An underwater robot sometimes trails a data line. Please design the small wet-side box where that line is spliced to the robot's own cable. The crew must be able to pull the cores out, join them and close the box again on deck.

Take the line's axis as datum. The line enters from the front through an M16 × 1.5 gland, the inner cable leaves at the back on the same axis through an M12 × 1.5 gland. Both threads are 8 long; the heads are 21 and 19 high.

The only support is a flat 18 mm below the axis, from 24.5 to 44.5 mm inboard. It has two M4 threads 34.5 mm inboard, 26 mm apart along the axis.

The plates in front and behind stand 71 mm apart, with the pair of M4 threads midway between them; the gland heads may reach into their Ø38 windows, centred 6 mm below the axis. There are 31 mm outboard of the axis.

Sea water, tested at 3 bar. The line hangs slack. We build ten a year.

The splice needs a room that opens without disturbing either gland, so I sink a 23.5 mm bore from above and close it with a bought M25 plug. The cores come out through that port.

The body is a 36 mm square, 40 mm long. With both gland heads it is 80 mm long, so the heads reach 5.5 and 3.5 mm into the plates' windows. The room leaves 8.25 mm at each end on the axis, just enough for the glands' 8 mm threads. Beside the M25 thread 5.5 mm of wall remain, and the floor is 5 mm thick. At 3 bar that floor sees 0.75 · 0.3 · 11.75² / 5² = 1.2 MPa.

The support lies wholly to one side, so an 8 mm foot reaches 44.5 mm inboard to the two screws, with a 6 mm fillet where it meets the body.

Acetal neither corrodes nor swells much, and takes clean threads. For ten boxes, milling from a block beats any mould.

CAD program (CadQuery, mm):

```python
"""Junction box. A room between two glands, for a data tether; its cores are drawn out through the plug's port to be spliced.
The origin lies on the line's axis, in the box's back face; z points forward, y up and x outboard.
WINDOW_X (the line's axis), SADDLE_X and JUNCTION_SCREW_X count from the robot's middle."""

import cadquery as cq

PITCH = {2: 0.4, 2.5: 0.45, 3: 0.5, 4: 0.7, 5: 0.8, 6: 1, 10: 1, 12: 1.5, 14: 1, 16: 1.5, 20: 1, 25: 1.5}
CLEARANCE = {2: 2.4, 3: 3.4, 4: 4.5, 5: 5.5, 6: 6.6}  # ISO 273, medium
GLAND_THREAD_L = 8
WINDOW_X = 150.5
SADDLE_X = 106
JUNCTION_L, JUNCTION_W, JUNCTION_FOOT, JUNCTION_SCREW_X, JUNCTION_SCREW_Y = 40, 36, 8, 116, 13
JUNCTION_FLOOR = 5
JUNCTION_PLUG_D = 25

JUNCTION_FOOT_X = SADDLE_X - WINDOW_X

foot = (
    cq.Workplane("XY", origin=(JUNCTION_FOOT_X, -JUNCTION_W / 2, 0))
    .rect(-JUNCTION_FOOT_X, JUNCTION_FOOT, centered=False)
    .extrude(JUNCTION_L)
)
box = (
    cq.Workplane("XY")
    .rect(JUNCTION_W, JUNCTION_W)
    .extrude(JUNCTION_L)
    .edges("|Z")
    .fillet(3)
    .union(foot)
    .edges(cq.selectors.NearestToPointSelector((-JUNCTION_W / 2, JUNCTION_FOOT - JUNCTION_W / 2, JUNCTION_L / 2)))
    .fillet(6)
)

# The room, with the plug's thread at its mouth
port = cq.Workplane("XZ", origin=(0, JUNCTION_W / 2, JUNCTION_L / 2))
room = port.circle((JUNCTION_PLUG_D - PITCH[JUNCTION_PLUG_D]) / 2).extrude(JUNCTION_W - JUNCTION_FLOOR)
plug_thread = port.circle(JUNCTION_PLUG_D / 2).extrude(GLAND_THREAD_L + 3)

# The glands' threads, M16 in front and M12 at the back
front_gland = cq.Workplane("XY", origin=(0, 0, JUNCTION_L)).circle(16 / 2).extrude(-(GLAND_THREAD_L + 4))
back_gland = cq.Workplane("XY").circle(12 / 2).extrude(GLAND_THREAD_L + 4)

# The foot's screws
screws = (
    cq.Workplane("XZ", origin=(JUNCTION_SCREW_X - WINDOW_X, JUNCTION_FOOT - JUNCTION_W / 2, JUNCTION_L / 2))
    .pushPoints([(0, JUNCTION_SCREW_Y), (0, -JUNCTION_SCREW_Y)])
    .circle(CLEARANCE[4] / 2)
    .extrude(JUNCTION_FOOT)
)

result = box.cut(room).cut(plug_thread).cut(front_gland).cut(back_gland).cut(screws)
```
